An encoder's code disc has to turn with a motor's shaft, true and at a fixed height inside a forked reader. This piece joins disc and shaft.

Heights from the shaft's shoulder, on which it stops:

- Shaft stub 5.98 mm across, 8 mm long, with a flat 0.5 mm deep from 2 to 8.
- Film disc 25.4 mm across, 0.2 mm thick, with a 13 mm bore. Its underside lies at 2.5 and is glued.
- The disc has 1000 lines, read at a radius of 11 mm, so it must run as true as the fits allow.
- The reader's body begins 8.5 mm from the axis, above and below the disc.
- The cover's roof is at 9.5.
- Up to 2000 rpm; the piece must come off for service.
- 20,000 a year.

Trueness comes from turning bore, disc seat and flange in one chucking, in 6061-T6 bar.

The 6 mm bore leaves 0.02 mm on the stub. A boss of 12.96 mm centres the disc with 0.04 mm of play across. The flange under the disc is 2.5 mm thick, which sets the height, and 16 mm across. That gives a glue ring 1.5 mm wide and stays 0.5 mm clear of the reader.

An M3 set screw on the shaft's flat holds the hub and lets it come off. Its hole is centred at 4.8, so it starts 0.6 mm above the disc, and the boss gives it about 3.5 mm of thread. The hub is 7.5 mm long, 2 mm short of the roof. Chamfers of 0.3 mm at the bore and boss lead the shaft and disc on.

CAD program (CadQuery, mm):

```python
"""Disc hub."""

import cadquery as cq

LEAD_IN = 0.3
HUB_BORE = 6
DISC_BORE = 13
HUB_FLANGE_D, HUB_FLANGE_T, HUB_BOSS_D, HUB_L = 16, 2.5, DISC_BORE - 0.04, 7.5
SET_SCREW_AT = 4.8

hub = (
    cq.Workplane("XY")
    .circle(HUB_FLANGE_D / 2)
    .extrude(HUB_FLANGE_T)
    .faces(">Z")
    .workplane()
    .circle(HUB_BOSS_D / 2)
    .extrude(HUB_L - HUB_FLANGE_T)
    .faces(">Z")
    .edges()
    .chamfer(LEAD_IN)
    .faces(">Z")
    .workplane()
    .hole(HUB_BORE)
    .edges(cq.selectors.RadiusNthSelector(0))
    .chamfer(LEAD_IN)
)
set_screw = (
    cq.Workplane("XZ")
    .center(0, SET_SCREW_AT)
    .circle(3 / 2)
    .extrude(-HUB_BOSS_D)
)

result = hub.cut(set_screw)
```
